Three motor wires run side by side along the flat top of a quadcopter's arm. Each is 2.2 mm thick, at 2.3 mm pitch. They need protection from grass, rock and fingers, and must be held down on the arm.

The arm is 14 mm wide. Measured from its pivot, the motor's axis is at 133 mm on the short arms and 163.5 mm on the long ones. The wires rise toward the body within about 18 mm of the pivot and toward the motor in the last 22 mm before its axis; leave both ends free. When the arm folds, the edge of a body plate passes 4.7 mm from the arm's centre line, just above its surface.

One part should serve both arm lengths, two of each per aircraft, 2,000 parts a year in all. There is no load beyond handling.

A constant section does the whole job, so I saw the cover from an extruded PVC profile. PVC insulates and is tough enough for handling.

The section is an upturned channel with 0.8 mm walls. Inside it is 7 mm wide and 2.8 mm high. The three wires together measure 6.8 mm, so they lie flat without being pinched. Outside it is 8.6 mm wide, or 4.3 mm either side of the centre line, which leaves 0.4 mm to the plate that passes when the arm folds. The upper edges are bevelled by 1 mm.

At 122 mm long, and starting 19 mm from the pivot, it fits the long arm with room for the wires to rise at both ends: it ends at 141 mm, and the wires lie flat up to 141.5 mm. On the short arm they lie flat up to 111 mm, so 30 mm is sawn off the motor end when the cover is fitted, and the 92 mm left covers them to there. A 72 mm cover would fit both arms unsawn, but it would end at 91 mm and leave 20 mm of the wires bare and loose on the short arm and 50.5 mm on the long one. It is still one part, one to an arm and 2,000 a year. Its two feet, each 0.8 mm wide, are stuck to the arm; holes for screws would weaken the arm and crowd the wires.

The part in build123d (millimetres):

```python
"""Lead cover. x = 0 is its end toward the body, 19 mm from the arm's pivot; z = 0 is the arm's top."""

from build123d import *

COVER_L = 122  # for the long arm; 30 mm is sawn off the motor end for the short one
COVER_W = 8.6
COVER_H = 3.6
COVER_WALL = 0.8


def cover_section():
    out, inner, roof = COVER_W / 2, COVER_W / 2 - COVER_WALL, COVER_H - COVER_WALL
    half = [(inner - 0.4, roof), (inner, roof - 0.4), (inner, 0), (out, 0), (out, COVER_H - 1), (out - 1, COVER_H)]
    return half + [(-y, z) for y, z in half[::-1]]


with BuildPart() as cover:
    with BuildSketch(Plane.YZ):
        Polygon(*cover_section(), align=None)
    extrude(amount=COVER_L, dir=(1, 0, 0))

result = cover.part
```
